Each side of an underwater vehicle needs a lengthwise member that carries a thruster, its guard and part of the tail. Positions run aft from midway between the two hull bands.

- Bands: seats above, M6 threads at -250 and 250 mm. Their line is the datum sideways. Everything that fastens or passes sideways lies 10 mm below the seats.
- Thruster foot: M6 at 183 and 233 mm, against a face 10 mm outboard. The motor's 8.2 mm lead and its rubber bush for a 12 mm hole pass inward at 208 mm.
- Guard: M6 at -15 and 45 mm, on the same face.
- Tail fairing, inboard: M5 at 655 and 685 mm. Its rebate for the member ends at 701 mm.
- Starboard only: tether eye M8 at 625 mm, connector M4 at 535 and 555 mm, and six M4 cable clips below, every 150 mm from -290 mm.
- Loads: 105 N of thrust and a 230 N upward push ashore, both 188 mm outboard; 210 N along the tether.
- Fresh water; two a year.

Everything here is a hole in a straight line, so I saw 20 mm square 6061 bar to 1,050 mm and drill it. A solid bar takes threads in any face and resists twist, which a thin angle would not.

Ashore, the push twists it with 230 · 0.188 = 43 N m. Even if one length took it all, that is 43,000 / (0.208 · 20³) = 26 MPa of shear in the full section. At the 12 mm lead hole two strips 4 mm high, 16 mm apart, would carry it, with a peak of 1.5 · 43,000 / (16 · 80) = 50 MPa. Annealed 6061 yields in shear at about 30 MPa and would give; T6 yields at about 160 MPa, so I buy the bar as T6. Thrust bends it sideways with 105 · 0.188 = 19.7 N m. The weakest section is at the 12 mm lead hole, where 8 mm of height is left: 19,700 / 533 = 37 MPa.

The cross holes and the tether threads go right through, so one drilling pattern serves both sides, and the port rail simply leaves the tether threads empty. The clip threads are blind, 10 mm deep from below.

CAD program (CadQuery, mm):

```python
"""Frame rail."""

import cadquery as cq

SIDES = (1, -1)
PITCH = {3: 0.5, 4: 0.7, 5: 0.8, 6: 1, 8: 1.25}
CLEARANCE = {3: 3.4, 4: 4.5, 5: 5.5, 6: 6.6, 8: 8.5}

HULL_L = 700
HULL_END = HULL_L / 2
RAIL = 20
RAIL_FROM = -HULL_END
RAIL_TO = 700
RAIL_CABLE_D = 12  # way of the motor's lead
BAND_Y = 250
STRUT_Y = 208
FOOT_PITCH = 25
BRACKET_Y = 15
BRACKET_PITCH = 30
TAIL_SCREW_Y = (655, 685)
TETHER_CLIP_Y = range(-290, 461, 150)
COUPLER_Y = 545
TETHER_EYE_Y = 625
COUPLER_SCREW_Y = (10, -10)
STRUT_SCREW_Y = [STRUT_Y + s * FOOT_PITCH for s in SIDES]
BRACKET_SCREW_Y = [BRACKET_Y + s * BRACKET_PITCH for s in SIDES]
SIDE_HOLES = [
    (CLEARANCE[6], STRUT_SCREW_Y + BRACKET_SCREW_Y),
    (CLEARANCE[5], TAIL_SCREW_Y),
    (RAIL_CABLE_D, [STRUT_Y]),
    (8, [TETHER_EYE_Y]),
    (4, [COUPLER_Y + y for y in COUPLER_SCREW_Y]),
]


def tapped(size, depth):
    """A hole threaded to depth, drilled two pitches further."""
    pitch = PITCH[size]
    d = round((size - pitch) * 20) / 20
    drilled = depth + 2 * pitch
    return (
        cq.Workplane("XZ")
        .polyline([
            (0, -0.5),
            (size / 2, -0.5),
            (size / 2, depth),
            (d / 2, depth),
            (d / 2, drilled),
            (0, drilled + 0.3 * d),
        ])
        .close()
        .revolve(360, (0, 0), (0, 1))
    )


rail = (
    cq.Workplane("XY")
    .box(RAIL, RAIL_TO - RAIL_FROM, RAIL)
    .translate((0, (RAIL_FROM + RAIL_TO) / 2, 0))
)

rail = (
    rail.copyWorkplane(cq.Workplane("XY", origin=(0, 0, RAIL / 2)))
    .pushPoints([(0, s * BAND_Y) for s in SIDES])
    .hole(CLEARANCE[6])
)

for d, places in SIDE_HOLES:
    rail = (
        rail.copyWorkplane(cq.Workplane("YZ", origin=(RAIL / 2, 0, 0)))
        .pushPoints([(y, 0) for y in places])
        .hole(d)
    )

clip_hole = tapped(4, 10)
for y in TETHER_CLIP_Y:
    rail = rail.cut(clip_hole.translate((0, y, -RAIL / 2)))

result = rail
```
